An upright plate behind a benchtop autoclave's door carries the front of the vessel, the controls and, through the vessel, a 27 kg door (disc 17, beams 7, lock 3). Make 400 a year. Positions (x,z) are mm from the cabinet's left side and the bench.
- It reaches from the base, z 43, to the cabinet's top, z 540, between walls 717 apart.
- The vessel's ring, 437 across, passes through at (301,295), with eight M5 threads every 45° on radius 231.
- Door forks 45 high pass at z 170/420, x 53–81 and 542–578. Hooks beside the latter swing within 1 mm of its face.
- M4 joints: base, x 90/270/450/630, 16 behind the face; cabinet sides, z 116/292/468, 35 behind; partition (597,260/380); control column (622/686,56/515); earth (690,250).
- Cover hinges: M4, x 41/57, z 93/515, lifting 8.
- Printer, 76 square, (645,114); M12 fittings (402,510), (511,92), (40,289); 25 mm openings (653,300/440).

Nearly everything at the front is located by this plate, so I want all its openings cut in one setting. It is 2 mm DC01 steel, laser cut, folded and powder coated.

The ring's opening is 438 mm, which leaves 0.5 mm all round. Above it only 26 mm of plate remains, so a flange along the top stiffens that strip. Top and bottom flanges are 25 mm deep, and the bottom one takes the base screws. The side flanges are 50 mm, because the cabinet's screws sit 35 mm behind the face.

M4 has under three turns in 2 mm sheet (2 / 0.7), so the side holes are 5.4 mm for clinch nuts.

The fork windows are 48 mm high, 1.5 mm clear above and below. The right-hand pair runs inward to x 504, so the hook fingers swing over an opening and not within 1 mm of the plate. The cover hinges get upright slots with 8 mm of travel. The printer's opening is 80 mm square, 2 mm clear on each side.

The part in build123d (millimetres):

```python
"""Front plate."""

from math import cos, radians, sin
from build123d import *

WIDTH = 719
TOP = 541
UNDER = 40
SKIN = 1
PLATE = 2
BASE_T = 3
FLANGE = 25
FLOOR = UNDER + BASE_T
FRONT_SIDE_SCREWS = [(35, z) for z in (116, 292, 468)]
FRONT_FOOT_SCREWS = [(x, 16) for x in (90, 270, 450, 630)]
CLINCH_HOLE = 5.4  # for M4 self-clinching nuts
AX, AZ = 301, 295
RING_R = 218.5
RING_SCREW_R = 231
BEAM_DZ = 125
FORK_H = 45
BEAM_ZS = (AZ + BEAM_DZ, AZ - BEAM_DZ)
HINGE = Vector(67, -30)
CATCH = Vector(564, -48)
SWITCH = (402, 510)
DRAIN = (511, 92)
DOOR_GLAND = (40, 289)
PIVOT_ZS = (497, 75)
COVER_HINGE_SCREWS, COVER_LIFT = [(41, 18), (57, 18)], 8  # the hinges slide down in slots, and the cover with them onto its guide pins
LEAD_HOLE = (653, 300)
GAUGE = (653, 440)
SPACERS = {56: 25, 515: 45}  # height: length of the spacers behind the column
COLUMN_SCREWS = [(x, z) for z in SPACERS for x in (622, 686)]
PRINTER = (645, 114)
PRINTER_SIDE = 76
PARTITION_X = 582
PARTITION_FRONT_SCREWS = [(PARTITION_X + 15, z) for z in (260, 380)]
FRONT_EARTH = (690, 250)


def polar(r, angle):
    return Vector(r * cos(radians(angle)), r * sin(radians(angle)))


def block(x0, x1, y0, y1, z0, z1):
    return Solid.make_box(x1 - x0, y1 - y0, z1 - z0, Plane((x0, y0, z0)))


def rod(d, a, b):
    way = Vector(b) - Vector(a)
    return Solid.make_cylinder(d / 2, way.length, Plane(a, z_dir=way))


def outline(*corners):
    """A face from corners (x, y) or (x, y, radius)."""
    with BuildSketch() as s:
        Polygon(*[c[:2] for c in corners])
        for x, y, r in (c for c in corners if len(c) == 3):
            fillet(s.vertices().sort_by_distance((x, y, 0))[0], r)
    face = s.face()
    return face if face.normal_at().Z > 0 else -face


def patch(x0, x1, z0, z1, r):
    return outline((x0, z0, r), (x1, z0, r), (x1, z1, r), (x0, z1, r))


def pan(length, width, t, right=0, back=0, left=0, front=0):
    """Sheet on z = 0 with walls of these heights folded up, inside radius t."""
    x0, x1, y0, y1 = 2 * t * bool(left), length - 2 * t * bool(right), 2 * t * bool(front), width - 2 * t * bool(back)
    corners = [Vector(x1, y0), Vector(x1, y1), Vector(x0, y1), Vector(x0, y0)]
    with BuildPart() as p:
        add(block(x0, x1, y0, y1, 0, t))
        for high, a, b in zip((right, back, left, front), corners, corners[1:] + corners[:1]):
            if high:
                with BuildSketch(Plane(a, x_dir=(b - a).cross(Vector(0, 0, 1)), z_dir=a - b)):
                    add(outline((-t, 0), (2 * t, 0, 2 * t), (2 * t, high), (t, high), (t, t, t), (-t, t)))
                extrude(amount=-(b - a).length)
    return p.part


def bores(d, axis, spots, start, end):
    """Holes along one axis, at spots given in the two other coordinates."""
    return [rod(d, (*s[:axis], start, *s[axis:]), (*s[:axis], end, *s[axis:])) for s in spots]


def around(at, offsets):
    return [(at[0] + a, at[1] + b) for a, b in offsets]


RING_SCREWS = [(AX + v.X, AZ + v.Y) for v in (polar(RING_SCREW_R, 45 * i) for i in range(8))]
HINGE_SCREWS = [(x, z + dz) for z in PIVOT_ZS for x, dz in COVER_HINGE_SCREWS]

with BuildPart() as p:
    add(Plane((WIDTH - SKIN, 0, FLOOR), (-1, 0, 0), (0, 1, 0)) * pan(WIDTH - 2 * SKIN, TOP - SKIN - FLOOR, PLATE, 50, FLANGE, 50, FLANGE))
    with BuildSketch(Plane.XZ):
        with Locations((AX, AZ)):
            Circle(RING_R + 0.5)
        for z in BEAM_ZS:
            for x0, x1 in ((HINGE.X - 16, HINGE.X + 16), (504, CATCH.X + 16)):
                add(patch(x0, x1, z - FORK_H / 2 - 1.5, z + FORK_H / 2 + 1.5, 1))
        with Locations(around((0, COVER_LIFT / 2), HINGE_SCREWS)):
            SlotCenterToCenter(COVER_LIFT, 4.5, rotation=90)
        with Locations(PRINTER):
            RectangleRounded(PRINTER_SIDE + 4, PRINTER_SIDE + 4, 3)
    extrude(amount=-PLATE, mode=Mode.SUBTRACT)
    for d, spots in ((5.5, RING_SCREWS), (4.5, PARTITION_FRONT_SCREWS + COLUMN_SCREWS), (4, [FRONT_EARTH]),
                     (12.5, [SWITCH, DRAIN, DOOR_GLAND]), (25, [GAUGE, LEAD_HOLE])):
        add(bores(d, 1, spots, 0, PLATE), mode=Mode.SUBTRACT)
    add(bores(CLINCH_HOLE, 0, FRONT_SIDE_SCREWS, 0, WIDTH) + bores(4.5, 2, FRONT_FOOT_SCREWS, 0, FLOOR + PLATE), mode=Mode.SUBTRACT)

result = p.part
```
